Between the wide ends of a floor robot, which start 256 mm ahead of and behind the drive axle, the left side needs a removable cover over the wheel, a slot floor above it and a screen at the back of the slot; 20 are needed a year. From the centre plane and the floor, the turning wheel reaches 263.3 mm out, a frame flange with M4 threads lies at 164 mm height (threads 207 mm out, 75 and 235 mm each way from the axle), two frame stays end 265 mm out, 236 mm each way from the axle and 40 to 60 mm up, a tray lies at 215 mm, and a laser looks along the slot from 215 mm outward above 170 mm height. An ultrasonic sensor needs three 16 mm openings at 35 mm pitch, 150 mm ahead and 100 mm up, with an M3 weld stud 53 mm to each side of the middle one, a radar needs a 22.3 mm hole in the screen 110 mm behind and 190 mm up, and a screwdriver must pass upward 243.5 mm out, 170 mm ahead and 223 mm behind.

Cover, slot floor and screen meet along straight lines, so one Z-shaped piece replaces three. It is 1.5 mm DC01 steel, laser-cut with three bends and powder coated. The sensor's two studs, which aren't drawn here, are welded on before the coat and masked.

- **Cover:** its outer face is 267 mm out, which leaves 2.2 mm to the wheel. That is tight. The stays stop it near its ends after 0.5 mm, but halfway between them a push of about 50 N would bend a cover with a plain lower edge on to the wheel. So the lower edge has a 15 mm lip, folded outward because the wheel leaves no room inside. With it the cover bears about 200 N, and the lip ends 282 mm out, within the wide ends' 300 mm.
- **Slot floor:** it rests on the flange, with four 4.5 mm holes for M4 screws. Its top is at 165.5 mm, below the laser's view.
- **Screen:** it stands 196 mm out, 19 mm inside the edge of that view, and ends at 211 mm, 4 mm under the tray.

The piece is 510.4 mm long, which leaves 0.8 mm at each end so that it comes off sideways. Two 9 mm holes let the screwdriver through. The flank also has one 10 mm hole.

The part in build123d (millimetres):

```python
"""Left skirt. z = 0 is its lower edge, 35 mm above the floor; x = 0 is the robot's centre plane, y = 0 the drive axle, and -y is ahead.

The heights named below count from the floor.
"""

from build123d import *

NOSE_Y = 462
FLANK_X, FLANK_Y = 267, 256  # the recessed flank between the pods
SKIRT_Z = 35
SKIRT_LIP = 15  # stiffens the lower edge; folded outward, as the wheel leaves no room inside
CHASSIS_Z = 164
HOOD_Z = 215
SKIN = 1.5
COVER_GAP = 0.8
SLOT_Z = CHASSIS_Z + SKIN
NECK_X, NECK_Y, NECK_TOP = 196, 268, 211  # upstand that closes the slot inboard of the laser fields
FOOTING_SCREW = 22
FOOTING_X, FOOTING_YS, DRIVER_HOLE = 140, (-170, 223), 9  # the driver comes up through the slot's floor
SONAR = (35, 16)
SONAR_Y = 150
SKIRT_SONAR_Z = 100
FLANK_HOLE, FLANK_HOLE_AT = 10, (115, 93)  # a single air hole in each skirt flank
LOW_RADAR_Y = 110
LOW_RADAR_Z = 190
PANEL_HOLE = 22.3
LEDGE_X, LEDGE_YS = 207, (-235, -75, 75, 235)
TRAY_T = 5
TRAY_TOP = HOOD_Z + TRAY_T
CLEAR = {3: 3.4, 4: 4.5, 5: 5.5, 6: 6.6, 8: 9}
SIDES = (-1, 1)  # left and right, or front and rear


def xy(place):
    return place.position.X, place.position.Y


def inside_wall(x, y, z, inward):
    """A place on the inner face of an upright cover whose outer face passes through x, y: z points inward, y up."""
    inward = Vector(*inward)
    return Plane(Vector(x, y, z) + inward * SKIN, Vector(0, 0, 1).cross(inward), inward).location


ENDS = [Rot(0, 0, 0), Rot(0, 0, 180)]  # a piece drawn for the front, and its copy at the rear
FOOTINGS = ([turn * Pos(side * FOOTING_X, SKIN - NOSE_Y, TRAY_TOP) for turn in ENDS for side in SIDES]
            + [Pos(side * (FLANK_X - SKIN), y, TRAY_TOP) * Rot(0, 0, side * 90) for side in SIDES for y in FOOTING_YS])
FOOTING_HOLES = [xy(place * Pos(0, FOOTING_SCREW)) for place in FOOTINGS]
SKIRT_SONARS = [inside_wall(side * FLANK_X, -SONAR_Y, SKIRT_SONAR_Z, (-side, 0, 0)) for side in SIDES]
LOW_RADARS = {"front": inside_wall(0, -NECK_Y - SKIN, LOW_RADAR_Z, (0, 1, 0)), "rear": inside_wall(0, NECK_Y + SKIN, LOW_RADAR_Z, (0, -1, 0)),
              "left": inside_wall(-NECK_X, LOW_RADAR_Y, LOW_RADAR_Z, (1, 0, 0)),
              "right": inside_wall(NECK_X, LOW_RADAR_Y, LOW_RADAR_Z, (-1, 0, 0))}


def folded(line, thickness, radius=None):
    """The section of a folded sheet: one face follows line, the metal lies to its left, and each bend has that inside radius."""
    points = [Vector(*point) for point in line]
    ways = [(b - a).normalized() for a, b in zip(points, points[1:])]
    lefts = [Vector(-way.Y, way.X) for way in ways]
    mitres = [(a + b) / (1 + a.dot(b)) for a, b in zip([lefts[0], *lefts], [*lefts, lefts[-1]])]
    back = [point + mitre * thickness for point, mitre in zip(points, mitres)]
    with BuildSketch() as section:
        with BuildLine():
            Polyline(*points, *back[::-1], close=True)
        make_face()
        for k in range(1, len(points) - 1):
            turns_left = ways[k - 1].cross(ways[k]).Z > 0
            for corner, outside in ((points[k], turns_left), (back[k], not turns_left)):
                fillet(section.vertices().sort_by_distance(corner)[0], (radius or thickness) + thickness * outside)
    return section.sketch


def drills(places, diameter, depth=10):
    """Round bars along the z of each place, reaching depth both ways: they cut holes through thin walls."""
    with BuildPart() as bars:
        with Locations(*places):
            Cylinder(diameter / 2, 2 * depth)
    return bars.part


def sonar_holes(places, size, base):
    """Three holes at each place, for a piece whose origin lies at the height base."""
    pitch, diameter = size
    return drills([Pos(0, 0, -base) * place * Pos(k * pitch, 0) for place in places for k in (-1, 0, 1)], diameter)


def make_right_skirt():
    """Lip, flank, slot floor and neck wall in one folded section."""
    top = SLOT_Z - SKIRT_Z
    line = [(FLANK_X + SKIRT_LIP, SKIN), (FLANK_X, SKIN), (FLANK_X, top), (NECK_X, top), (NECK_X, NECK_TOP - SKIRT_Z)]
    with BuildPart() as skirt:
        extrude(Plane.XZ * folded(line, SKIN), amount=FLANK_Y - COVER_GAP, both=True)
        add(sonar_holes(SKIRT_SONARS[1:], SONAR, SKIRT_Z), mode=Mode.SUBTRACT)
        add(drills([Pos(FLANK_X, *FLANK_HOLE_AT) * Pos(0, 0, -SKIRT_Z) * Rot(0, 90, 0)], FLANK_HOLE), mode=Mode.SUBTRACT)
        add(drills([Pos(0, 0, -SKIRT_Z) * LOW_RADARS["right"]], PANEL_HOLE), mode=Mode.SUBTRACT)
        add(drills([Pos(LEDGE_X, y, top) for y in LEDGE_YS], CLEAR[4]), mode=Mode.SUBTRACT)
        add(drills([Pos(*at, top) for at in FOOTING_HOLES], DRIVER_HOLE), mode=Mode.SUBTRACT)
    return skirt.part


with BuildPart() as skirt:
    add(mirror(make_right_skirt(), about=Plane.YZ, mode=Mode.PRIVATE))

result = skirt.part
```
